Forty-three of these 0.5 mm sheets and one end sheet make the 22 mm core of a servo motor's rotor, so 860,000 are needed a year, and a core must reach the assembly press as one piece. The core is pressed onto a knurled shaft of 17.06 mm and carries ten glued magnets, 8.2 mm wide and 2.5 thick, evenly spaced on a radius of about 14.8 mm, with a 0.3 mm band over them, inside a 36 mm stator bore. It passes 1.91 Nm to the shaft and closes the magnets' flux between neighbouring poles at up to 4000 rpm.

The quantity calls for a stamping die that also joins the sheets. Each sheet of M400-50A has five half-sheared pegs, 1.22 mm across and 0.25 mm high, that press into 1.2 mm pits in the next one. The core leaves the die as a pack, with no welding or gluing.

The outside is 29.6 mm. With magnets and band that makes 35.2 mm and leaves 0.4 mm of air to the stator. The 17 mm bore grips the knurl by 0.06 mm.

Ten ribs, 0.8 mm wide and 0.8 mm high, space the magnets, with about 0.1 mm free on each side. They are lower than the magnets, so the band bears on the magnets alone.

The ring is 6.3 mm deep between bore and magnets. The pegs lie at a radius of 11.5 mm under the middles of alternate magnets, where little flux runs round the ring.

CAD program (build123d, mm):

```python
"""Rotor sheet."""

import math
from build123d import *

SHEET_T = 0.5
LOCK_D, LOCK_H, LOCK_GRIP = 1.2, 0.25, 0.02
POLES = 10
CORE_D = 29.6
CORE_BORE = 17
POLE_RIB_W, POLE_RIB_H, CORE_LOCK_R = 0.8, 0.8, 11.5


def turned(point, degrees):
    c, s = math.cos(math.radians(degrees)), math.sin(math.radians(degrees))
    return point[0] * c - point[1] * s, point[0] * s + point[1] * c


def around(point, count, first=0):
    return [turned(point, first + k * 360 / count) for k in range(count)]


CORE_LOCKS = around((CORE_LOCK_R, 0), POLES // 2)
ON_BASE = (Align.CENTER, Align.CENTER, Align.MIN)


def rotor_face():
    with BuildSketch() as face:
        Circle(CORE_D / 2)
        with PolarLocations(CORE_D / 2, POLES, 180 / POLES):  # ribs that space the magnets
            Rectangle(2 * POLE_RIB_H, POLE_RIB_W)
        Circle(CORE_BORE / 2, mode=Mode.SUBTRACT)
    return face.sketch


face = rotor_face()
locks = CORE_LOCKS
last = False

with BuildPart() as sheet:
    extrude(face, SHEET_T)
    with Locations(*locks):
        Cylinder(LOCK_D / 2, SHEET_T if last else LOCK_H, align=ON_BASE, mode=Mode.SUBTRACT)
    if not last:
        with Locations(*[(x, y, SHEET_T) for x, y in locks]):
            Cylinder((LOCK_D + LOCK_GRIP) / 2, LOCK_H, align=ON_BASE)

result = sheet.part
```
